This pin is the axle of a lever handle that seats a power module in its shelf; the handle's lower arm loads it with up to 350 N sideways. Heights count from the module's underside: a 1 mm steel sheet with a 4.0 mm hole lies at 0.6 to 1.6, over a hollow 8 mm wide, the two arms with 4.15 mm bores lie at 1.6 to 3.6 and 38.1 to 40.1, and a lid with a 3.2 mm hole lies at 40.4 to 41.4. A DIN 6799 clip for a 3.2 mm groove must keep the lower arm down, a spring of 4.8 mm inner diameter surrounds the pin above it, nothing may project below 0 or above 41.4, and 50,000 pins are used each year indoors.

The pin must stay fast in 1 mm of sheet, enter from below and end flush at both faces. Its 5.5 mm head is 0.6 high and fills the depth of the hollow. Above it, a knurl of 4.08 mm grips the 4.0 mm hole over the full sheet thickness.

The shank is 3.95 mm, which leaves the arms 0.2 mm of play. It steps down to a 3 mm tip in the lid's hole, so the pin is held at both ends. The clip groove starts at 3.8, which gives the lower arm 0.2 mm of lift.

The groove is the weakest section. The lid takes 350 × 1.5 / 39.8 = 13 N; times 37 mm, over 3.2 mm³ of section modulus, that is about 150 MPa. Hardened 23MnB4 steel carries it easily. One head and one step suit cold heading; knurl and groove are rolled, and the pin is zinc plated.

CAD program (FreeCAD, mm):

```python
"""Hinge pin."""

import FreeCAD as App
import Part
from FreeCAD import Vector

H = 41.4
T = 1
GAP = 0.1
BOSS_H = 0.6
HANDLE_T = 2
HANDLE_Z = (T + BOSS_H, H - T - 0.3)
PIN_HOLE = 4
PIN_D = 3.95
PIN_TIP = 3
PIN_HEAD = 5.5
KNURL = 0.08
GROOVE_Z = HANDLE_Z[0] + HANDLE_T + 0.2
GROOVE_D = 3.2
GROOVE_W = 0.65


def pin_profile(grooved=True):
    """Radius and height, from the axis round to the axis."""
    r, tip, shoulder, edge = PIN_D / 2, PIN_TIP / 2, H - T - GAP, 0.3
    head = [(0, 0), (PIN_HEAD / 2, 0), (PIN_HEAD / 2, BOSS_H)]
    knurl = [((PIN_HOLE + KNURL) / 2, BOSS_H), ((PIN_HOLE + KNURL) / 2, BOSS_H + T), (r, BOSS_H + T)]
    groove = [(r, GROOVE_Z), (GROOVE_D / 2, GROOVE_Z), (GROOVE_D / 2, GROOVE_Z + GROOVE_W), (r, GROOVE_Z + GROOVE_W)]
    return [*head, *(knurl + groove if grooved else [(r, BOSS_H)]), (r, shoulder), (tip, shoulder), (tip, H - edge), (tip - edge, H), (0, H)]


points = [Vector(x, 0, z) for x, z in pin_profile()]
profile = Part.Face(Part.makePolygon(points + [points[0]]))
pin = profile.revolve(Vector(0, 0, 0), Vector(0, 0, 1), 360)

result = pin
Part.show(result)
```
